Inside our toy quadcopter one piece has to hold the cell and tie two circuit boards together. Coordinates in mm from the craft's centre at floor level: x left, y aft, z up.

- Cell: 38 x 20 x 7.5, slides in from the tail until its front is at y -17.1; underside z 12, on 0.1 film; may swell 0.9. Pushes with 2.2 N in a hard landing.
- Lower board: top z 9.8; 1.2 x 4 screws at (-7,-6.8), (0,16) pass through it into bosses that start at z 9. Keep an 11 square clear over its chip at (-1.5,2.4).
- Shell supports: (±11.4,±13.6), z 10.9.
- Upper board: underside z 22.4, 0.8 thick, same screws at (±11.9,0). Two 1.1 leads under it at x 3.2, y 6.5 need strain relief.
- Camera: 6 square, lens at (0,-24.5,9.7), 6.2 deep, tilted 20° down; must not back out.

The shell is 40 wide inside at z 15.5. 100,000 a year.

The cell must slide in from behind yet stay put in every other direction, so I make an open cradle with two hoops over it, moulded in ABS. The floor is cut away under the hoops, so a core can rise through it and form them without slides.

The bay is 20.6 mm wide. The hoops stand 8.4 mm above the cell's seat, which is its thickness plus the swelling. Ramps on floor, sills and hoops guide it in, and a 1.1 mm front wall takes the 2.2 N.

The lower screws bear at z 10.6, which leaves 2.4 mm of thread, two diameters, in the bosses. Their heads end 0.3 mm below the floor's top, clear of the soft cell.

Two posts, 2.9 mm across at the top, carry the upper board. Short ribs on the rear hoop keep the two leads side by side under it; the board lies 1 mm above the hoop, so it squeezes them by 0.1 mm and grips them. A finger 3 mm wide reaches forward and holds the camera's back and top.

The part in FreeCAD (millimetres):

```python
"""Battery holder."""

import FreeCAD as App
import Part
from FreeCAD import Vector
from math import radians, tan

WALL = 1
DRAFT = 1
PLAY = 0.1  # the finger's root runs this far into the front wall
LEAD_IN = 0.3
SCREW_D = 1.2
SCREW_L = 4
PILOT_D, PILOT_DEPTH = 0.9, SCREW_L + 0.5
CLEAR_D, WELL_D, BOSS_D, WELL_BOSS_D = 1.4, 2.5, 2.9, 4.4
CAMERA_Y, CAMERA_Z, CAMERA_TILT = -24.5, 9.7, 20
CAMERA_W = 6
CAMERA_L = 6.2
BOARD_T = 0.8
RECORDER_Z = 9
RECORDER_SCREWS = [(-7, -6.8), (0, 16)]
ENCODER_AT = (-1.5, 2.4)
ENCODER_WINDOW = 11
FLIGHT_Z, FLIGHT_SCREWS = 22.4, [(11.9, 0), (-11.9, 0)]
CELL_L, CELL_W, CELL_T, CELL_Y, CELL_SWELL = 38, 20, 7.5, 1.9, 0.9
CELL_LEAD_D = 1.1
RELIEF_X = 3.2
HOLDER_Z, HOLDER_T, HOLDER_PLAY, HOLDER_TAIL, HOLDER_RAMP = 10.9, 1, 0.3, 19.6, 2
SILL_END, SILL_H, STOP_H, STOP_T, HOOP_W, HOOP_Y, HOOP_RAMP = 16.6, 2.6, 7.5, 1.1, 3, (-10.7, 6.5), 0.5
FINGER_T = 1.2  # on the camera
STOOL_X = 9.5
LINER_T = 0.1
FLOOR_TOP = HOLDER_Z + HOLDER_T
CELL_Z = FLOOR_TOP + LINER_T
BAY_W, BAY_TOP = CELL_W + 2 * HOLDER_PLAY, CELL_Z + CELL_T + CELL_SWELL
RECORDER_TOP, FLIGHT_TOP = RECORDER_Z + BOARD_T, FLIGHT_Z + BOARD_T
HOLDER_SEAT = RECORDER_Z + SCREW_L - 2 * SCREW_D  # leaves two diameters of thread in the boss
CELL_FRONT = CELL_Y - CELL_L / 2
CAMERA_AT = App.Placement(Vector(0, CAMERA_Y, CAMERA_Z), App.Rotation(Vector(1, 0, 0), CAMERA_TILT - 90))


def pin(at, tip, root, d, draft=DRAFT):
    """An upright boss or core pin, d across at the height of its tip and widening toward its root."""
    length = abs(root - tip)
    base, way = Vector(*at, tip), Vector(0, 0, root - tip)
    if draft:
        return Part.makeCone(d / 2, d / 2 + length * tan(radians(draft)), length, base, way)
    return Part.makeCylinder(d / 2, length, base, way)


def rib(at, tip, root, x, y, draft=DRAFT):
    """The same with a rectangular section, x by y at its tip."""
    grow = 2 * abs(root - tip) * tan(radians(draft))
    sections = []
    for z, more in ((tip, 0), (root, grow)):
        dx, dy = (x + more) / 2, (y + more) / 2
        corners = [(-dx, -dy), (dx, -dy), (dx, dy), (-dx, dy), (-dx, -dy)]
        sections.append(Part.makePolygon([Vector(at[0] + u, at[1] + v, z) for u, v in corners]))
    return Part.makeLoft(sections, True, True)


def both_sides(half):
    """A run of points on +x and its mirror image, in order round the outline."""
    return half + [(-x, y) for x, y in reversed(half) if x]


def upright(outline, z, height):
    """An outline of (x, y) points, extruded up from z."""
    points = [Vector(x, y, z) for x, y in outline]
    return Part.Face(Part.makePolygon(points + points[:1])).extrude(Vector(0, 0, height))


def crosswise(outline, reach):
    """An outline of (y, z) points, extruded this far to each side of the middle."""
    points = [Vector(-reach, y, z) for y, z in outline]
    return Part.Face(Part.makePolygon(points + points[:1])).extrude(Vector(2 * reach, 0, 0))


def pilot(at, seat, way):
    """The hole for a screw whose head bears at this height."""
    return pin(at, seat + way * PILOT_DEPTH, seat, PILOT_D, 0.5)


def under_hoop(y):
    """The bay under one of the holder's hoops, open through the floor, with a lead-in toward the tail."""
    front, rear = y - HOOP_W, y + HOOP_W / 2
    bay = crosswise([(front, 0), (rear + 1, 0), (rear + 1, BAY_TOP + HOOP_RAMP), (rear, BAY_TOP + HOOP_RAMP), (rear - WALL, BAY_TOP), (front, BAY_TOP)], BAY_W)
    return bay.common(rib((0, y), BAY_TOP + HOOP_RAMP, HOLDER_Z - 2, BAY_W, HOOP_W + 0.4, 0.5))


def make_holder():
    front, hoop_top = CELL_FRONT - STOP_T, BAY_TOP + HOLDER_T
    side, corner = BAY_W / 2 + HOLDER_T, HOLDER_T / 2
    holder = upright(both_sides([(side - corner, front), (side, front + corner), (side, SILL_END)]), HOLDER_Z, SILL_H)
    # the bay between the sills, which open toward the tail
    holder = holder.cut(upright(both_sides([(BAY_W / 2, CELL_FRONT), (BAY_W / 2, SILL_END - WALL), (BAY_W / 2 + HOOP_RAMP, SILL_END)]), FLOOR_TOP, SILL_H))
    # the floor's tail is a ramp
    knee = HOLDER_TAIL - HOLDER_RAMP
    tail = [(SILL_END, HOLDER_Z), (knee, HOLDER_Z), (HOLDER_TAIL, HOLDER_Z - HOLDER_T), (HOLDER_TAIL, HOLDER_Z), (knee, FLOOR_TOP), (SILL_END, FLOOR_TOP)]
    holder = holder.fuse(crosswise(tail, CELL_W / 2 - WALL)).removeSplitter()
    x, y = ENCODER_AT
    holder = holder.cut(Part.makeBox(ENCODER_WINDOW, ENCODER_WINDOW, HOLDER_T, Vector(x - ENCODER_WINDOW / 2, y - ENCODER_WINDOW / 2, HOLDER_Z)))
    # a wall stops the cell's end across its full width
    shrink = 2 * (STOP_H - SILL_H) * tan(radians(0.55))
    stop = rib((0, CELL_FRONT - STOP_T / 2), HOLDER_Z + STOP_H, HOLDER_Z + SILL_H, BAY_W - shrink, STOP_T - shrink, 0.55)
    holder = holder.fuse(stop).removeSplitter()
    for y in HOOP_Y:
        holder = holder.fuse(rib((0, y), hoop_top, HOLDER_Z, BAY_W + 2 * STOP_T, HOOP_W, 0.5)).removeSplitter()
        holder = holder.cut(under_hoop(y))
    stools = [(side * STOOL_X, y) for side in (1, -1) for y in HOOP_Y] + [(RELIEF_X + side * (CELL_LEAD_D + WALL / 2), HOOP_Y[1]) for side in (1, -1)]
    holder = holder.fuse([rib(at, FLIGHT_Z, hoop_top, WALL, HOOP_W - WALL) for at in stools]).removeSplitter()
    # finger that holds the camera back and top
    heel, corner, tip, nail = [CAMERA_AT.multVec(Vector(0, -y, z)) for y, z in ((-0.6, CAMERA_L), (CAMERA_W / 2, CAMERA_L), (CAMERA_W / 2, CAMERA_L - 1), (CAMERA_W / 2 + FINGER_T, CAMERA_L - 1))]
    finger = [(front + PLAY, heel.z)] + [(p.y, p.z) for p in (heel, corner, tip, nail)] + [(front + PLAY, nail.z + 0.6)]
    holder = holder.fuse(crosswise(finger, CAMERA_W / 4)).removeSplitter()
    holder = holder.fuse([pin(at, FLIGHT_Z, HOLDER_Z, BOSS_D, 0.55) for at in FLIGHT_SCREWS]).removeSplitter()
    holder = holder.cut([pilot(at, FLIGHT_TOP, -1) for at in FLIGHT_SCREWS])
    holder = holder.fuse([pin(at, RECORDER_TOP, FLOOR_TOP - LEAD_IN, WELL_BOSS_D) for at in RECORDER_SCREWS]).removeSplitter()
    holder = holder.cut([pin(at, HOLDER_SEAT, FLOOR_TOP, WELL_D) for at in RECORDER_SCREWS])
    holder = holder.cut([pin(at, RECORDER_TOP, HOLDER_SEAT, CLEAR_D, 0) for at in RECORDER_SCREWS])
    return holder.removeSplitter()


result = make_holder()
Part.show(result)
```
